- End plate of the damper cage on a four-pole rotor. It joins the ends of twenty aluminium rods, so that currents can flow between the poles when the load is uneven.
- Datum: rotor axis and the centre line of a pole.
- Lies flat on the core's end. Each pole is 90 mm wide up to 116 mm from the axis. Its shoe is 164 mm wide, 122 mm out at the tips and 148.5 mm at the centre.
- Damper rods: 6 mm in diameter, five a pole, on radius 141 mm at 0, ±9 and ±18°.
- Steel rods: 10 mm in diameter, two a pole, 126 mm out and 25 mm either side of the centre line.
- A shaft collar of 88 mm diameter passes through.
- An insulating piece for the coil's end lies flat on the outside.
- Up to 2,000 rpm; 2,400 a year.

This is a conductor first, so it is cut from aluminium 1350, the conductor grade, which can be welded to the aluminium rods. A laser cuts the whole outline with its holes from flat sheet, and the plate stays bare for the welds.

The outline repeats the core's four poles. The plate then backs the coil's end piece over its whole face and adds nothing outside the rotor. It is 3 mm thick.

The bore is 104 mm, 8 mm clear of the collar all round. Between the bore and the inner corners of the cross, 11.6 mm of metal remains. That makes 35 mm² for the current from pole to pole, a little more than one rod's 28 mm².

Rod holes have 0.25 mm of play, 6.25 mm for the damper rods and 10.25 mm for the steel ones, so that all 28 rods can be pushed through core and plates together.

The model, in FreeCAD:

```python
"""Damper plate."""

import FreeCAD as App
import Part
from FreeCAD import Vector

STATOR_BORE = 300
AIR_GAP, POLES, POLE_W, SHOE_W, SHOE_UNDER, SHOE_TIP = 1.5, 4, 90, 164, 116, 122
DAMPER_D, DAMPER_R, DAMPER_ANGLES, DAMPER_T, DAMPER_BORE = 6, 141, (-18, -9, 0, 9, 18), 3, 104
SUPPORT_LIP_T = 5
SUPPORT_BAR_D = 10
SUPPORT_BAR_SPAN = 50
BAR_PLAY = 0.25

Z = Vector(0, 0, 1)


def polar(r, angle, across=0):
    return App.Rotation(Z, angle).multVec(Vector(r, across, 0))


def circle_of(pcd, count, start=0, across=0):
    return [polar(pcd / 2, start + 360 * k / count, across) for k in range(count)]


SIDES = (-1, 1)
DAMPER_SPOTS = [p for a in DAMPER_ANGLES for p in circle_of(2 * DAMPER_R, POLES, a)]
SUPPORT_BAR_SPOTS = [p for s in SIDES for p in circle_of(2 * (SHOE_UNDER + SUPPORT_LIP_T) + SUPPORT_BAR_D, POLES, across=s * SUPPORT_BAR_SPAN / 2)]


def mirrored(half):
    """A line that is symmetric about the y axis, from one half."""
    return [*half, *(Vector(-p.x, p.y, p.z) for p in half[::-1])]


def pole_cross(thickness):
    """The four poles; each face falls away toward its tips, for a smoother wave."""
    points = mirrored([
        Vector(SHOE_W / 2, SHOE_TIP, 0),
        Vector(SHOE_W / 2, SHOE_UNDER, 0),
        Vector(POLE_W / 2, SHOE_UNDER, 0),
        Vector(POLE_W / 2, 0, 0),
    ])
    sides = Part.makePolygon(points)
    face_arc = Part.Arc(points[-1], Vector(0, STATOR_BORE / 2 - AIR_GAP, 0), points[0]).toShape()
    pole = Part.Face(Part.Wire(sides.Edges + [face_arc])).extrude(Vector(0, 0, thickness))

    poles = [pole.rotated(Vector(0, 0, 0), Z, 360 * k / POLES) for k in range(POLES)]
    cross = poles[0].multiFuse(poles[1:]).removeSplitter()

    holes = [Part.makeCylinder((DAMPER_D + BAR_PLAY) / 2, thickness + 2, p - Z) for p in DAMPER_SPOTS]
    holes += [Part.makeCylinder((SUPPORT_BAR_D + BAR_PLAY) / 2, thickness + 2, p - Z) for p in SUPPORT_BAR_SPOTS]
    return cross.cut(Part.makeCompound(holes))


bore = Part.makeCylinder(DAMPER_BORE / 2, DAMPER_T + 2, Vector(0, 0, -1))
result = pole_cross(DAMPER_T).cut(bore)
Part.show(result)
```
